Two screw heads in a robot's red shoulder cover need a bright, removable trim piece over them. The cover has a recess 2 mm deep: a half circle of 24 mm radius, straight sides, and a flat end 38 mm from the circle's centre with 4 mm corners; measured from that centre, the screws lie 23 mm towards the flat end and 15 mm to each side. It bears no load but is brushed by passengers and luggage, and 48 are needed a year.

A flat plate is enough. It follows the recess with 1 mm of gap all round: 60 mm long, 46 mm wide, one end at 23 mm radius and the other with 3 mm corners. The even gap hides small errors in the cover and leaves room for a thin blade to lift the plate off.

At 2 mm thick it lies level with the rim, so sleeves and straps do not catch on it. Both screws are well inside the outline. Double-sided tape 0.1 mm thick holds the plate to the floor of the recess; it raises the plate by no more than that, too little to catch on with a rounded edge.

Aluminium 5052 stays bright under a roof without paint that would chip. The plate is laser-cut and then tumbled, which rounds the cut edge and evens the surface.

The model, in CadQuery:

```python
"""Shoulder plate. The bright plate that hides the shoulder cover's screws.

Its back is at z = 0. The centre of its round end is at x = -5, and its flat end points to -x.
"""

import cadquery as cq

BADGE_L = 60
BADGE_H = 46
BADGE_T = 2
BADGE_END = 18

r = BADGE_H / 2

plate = (
    cq.Workplane("XY")
    .moveTo(BADGE_END - BADGE_L, -r)
    .lineTo(BADGE_END - r, -r)
    .threePointArc((BADGE_END, 0), (BADGE_END - r, r))
    .lineTo(BADGE_END - BADGE_L, r)
    .close()
    .extrude(BADGE_T)
    .edges("|Z and <X")
    .fillet(3)
)

result = plate
```
